- Joins a rubber tyre to the shaft of a small gearmotor on a robot car.
- Datum: the tyre's middle plane, z = 0, positive away from the motor; mm.
- Shaft: 3 diameter, 2.5 across its flat; the flat runs from z = -10 to the shaft's end at z = -1.7. The motor's bush ends at z = -10.4.
- Tyre: 19 wide, hollow. Two beads, each 2.6 thick and 24.4 in bore, with 13.8 between them and a 36 cavity. It is stretched on by hand.
- Torque 0.049 N·m at stall; up to 5.1 N across the shaft; 250 rpm.
- The wheel must push on and pull off without glue or screws.
- An optical speed sensor may be added on the motor side later.
- Dry indoor use; straight-pull tool.
- Required: 6,000 a year.

The shaft's flat has to carry the torque and friction has to keep the wheel on. PA6 suits both, since it is tough and gives a little under a press fit. It is injection moulded, parted through the web.

The bore is D-shaped and 8.2 mm deep, with 0.05 mm of play round the shaft. Over its last 5 mm three small ribs stand 0.1 mm into the shaft's space. They crush as the hub goes on and push the flat home, so the grip depends little on moulding scatter. I estimate 70 N to fit or remove it, to be tested. A 1.5 mm vent lets the air out.

A drum 27 mm across and 13.6 mm wide fits between the tyre's beads. The beads sit on 25.4 mm seats, 1 mm over their free bore.

The web is 1.8 mm thick, stiffened by six 1 mm spokes on each side. Twelve teeth inside the rim, on the motor side, serve a later optical sensor.

The part in FreeCAD (millimetres):

```python
"""Wheel hub. Axis z, pointing away from the motor; z = 0 is the middle of the tyre."""

import math
import FreeCAD as App
import Part
from FreeCAD import Vector

TYRE_W = 19
TRACK = 88
TYRE_WALL = 2.6
RIM_W, RIM_BORE, SEAT_D, DRUM_D, WEB_T = 18, 23, 25.4, 27, 1.8
DRUM_W = TYRE_W - 2 * TYRE_WALL - 0.2
HUB_BOSS_D, HUB_VENT_D = 6, 1.5
HUB_RIBS, HUB_RIB_R, HUB_RIB_L, HUB_RIB_STEP = 3, 0.3, 5, 100  # slim crush ribs: the wheel goes on and comes off with about 70 N
HUB_CRUSH, HUB_PLAY = 0.1, 0.05  # a side: only the ribs and the flat grip, however the moulding scatters
SPOKES, SPOKE_T, ENCODER_TEETH, TOOTH_W, TOOTH_H = 6, 1, 12, 1.2, 1.2
SPOKE_OUT_H, SPOKE_IN_H, CAP_D, CAP_H, LEAD_IN = 4, 6, 4.8, 4.5, 0.3
DRAFT, ROOT_R = 1, 0.5  # draft in degrees, halved on the spokes and teeth; radius at the web's roots
SHAFT_D = 3
SHAFT_FLAT = 2.5
SHAFT_L = 9.3
SHAFT_ROUND_L = 1
TYRE_CLEAR = 1.5
MOTOR_FACE_X = (TRACK - TYRE_W) / 2 - TYRE_CLEAR
HUB_NOSE = MOTOR_FACE_X + SHAFT_ROUND_L + 0.1 - TRACK / 2  # ends of the hub's bore, from the middle of the tyre
HUB_STOP = MOTOR_FACE_X + SHAFT_L - TRACK / 2
LEAN = math.tan(math.radians(DRAFT))
AXIS = Vector(0, 0, 1)


def drafted_bars(radius, length, width, z, height, count, start_angle=0):
    """Radial bars around the axis, centred on radius, that narrow from z to z + height."""
    inset = abs(height) * math.tan(math.radians(DRAFT / 2))
    wires = []
    for level, d in ((z, 0), (z + height, inset)):
        x1, x2, y = radius - length / 2 + d, radius + length / 2 - d, width / 2 - d
        wires.append(Part.makePolygon([Vector(x1, -y, level), Vector(x2, -y, level), Vector(x2, y, level),
                                       Vector(x1, y, level), Vector(x1, -y, level)]))
    bar = Part.makeLoft(wires, True, True)
    return [bar.rotated(Vector(), AXIS, start_angle + i * 360 / count) for i in range(count)]


rim, drum, web, boss = RIM_W / 2, DRUM_W / 2, WEB_T / 2, HUB_BOSS_D / 2
half = [(DRUM_D / 2 - drum * LEAN, drum), (SEAT_D / 2, drum), (SEAT_D / 2, rim - LEAD_IN), (SEAT_D / 2 - LEAD_IN, rim),
        (RIM_BORE / 2, rim), (RIM_BORE / 2 - rim * LEAN, web)]
section = [(DRUM_D / 2, 0)] + half
section += [(0, web), (0, HUB_NOSE), (boss + HUB_NOSE * LEAN, HUB_NOSE), (boss - web * LEAN, -web)]
section += [(x, -z) for x, z in reversed(half)]
points = [Vector(x, 0, z) for x, z in section]
hub = Part.Face(Part.makePolygon(points + points[:1])).revolve(Vector(), AXIS, 360)
roots = [e for e in hub.Edges if isinstance(e.Curve, Part.Circle) and e.Curve.Radius > 1
         and math.isclose(abs(e.Curve.Center.z), web, abs_tol=0.01)]
hub = hub.makeFillet(ROOT_R, roots)

parts = []
for way, spoke_h in ((1, SPOKE_OUT_H), (-1, SPOKE_IN_H)):
    parts += drafted_bars((boss - 1 + RIM_BORE / 2) / 2, RIM_BORE / 2 - boss + 1.4, SPOKE_T, way * web, way * spoke_h, SPOKES)
parts.append(Part.makeCone(CAP_D / 2, CAP_D / 2 - CAP_H * LEAN, CAP_H, Vector(0, 0, web)))
# vanes for an optical encoder
parts += drafted_bars(RIM_BORE / 2 - TOOTH_H / 2 + 0.2, TOOTH_H + 0.4, TOOTH_W, -web, web - rim, ENCODER_TEETH, 180 / ENCODER_TEETH)
hub = hub.multiFuse(parts).removeSplitter()

# fits the N20's 3 mm D-shaft; the ribs grip its end and push its flat home
bore_l = HUB_STOP - HUB_NOSE
bore = Part.makeCylinder(SHAFT_D / 2 + HUB_PLAY, bore_l, Vector(0, 0, HUB_NOSE))
bore = bore.cut(Part.makeBox(SHAFT_D, SHAFT_D, bore_l, Vector(-SHAFT_D / 2, SHAFT_FLAT - SHAFT_D / 2, HUB_NOSE)))
rib_x = SHAFT_D / 2 - HUB_CRUSH + HUB_RIB_R
rib = Part.makeCylinder(HUB_RIB_R, HUB_RIB_L, Vector(rib_x, 0, HUB_STOP - HUB_RIB_L))
for i in range(HUB_RIBS):
    bore = bore.cut(rib.rotated(Vector(), AXIS, 270 + (i - (HUB_RIBS - 1) / 2) * HUB_RIB_STEP))
hub = hub.cut(bore)
hub = hub.cut(Part.makeCone(SHAFT_D / 2 + LEAD_IN, SHAFT_D / 2 + LEAD_IN - 1, 1, Vector(0, 0, HUB_NOSE)))
hub = hub.cut(Part.makeCone(HUB_VENT_D / 2, HUB_VENT_D / 2 + rim * LEAN, rim, Vector(0, 0, HUB_STOP)))

result = hub
Part.show(result)
```
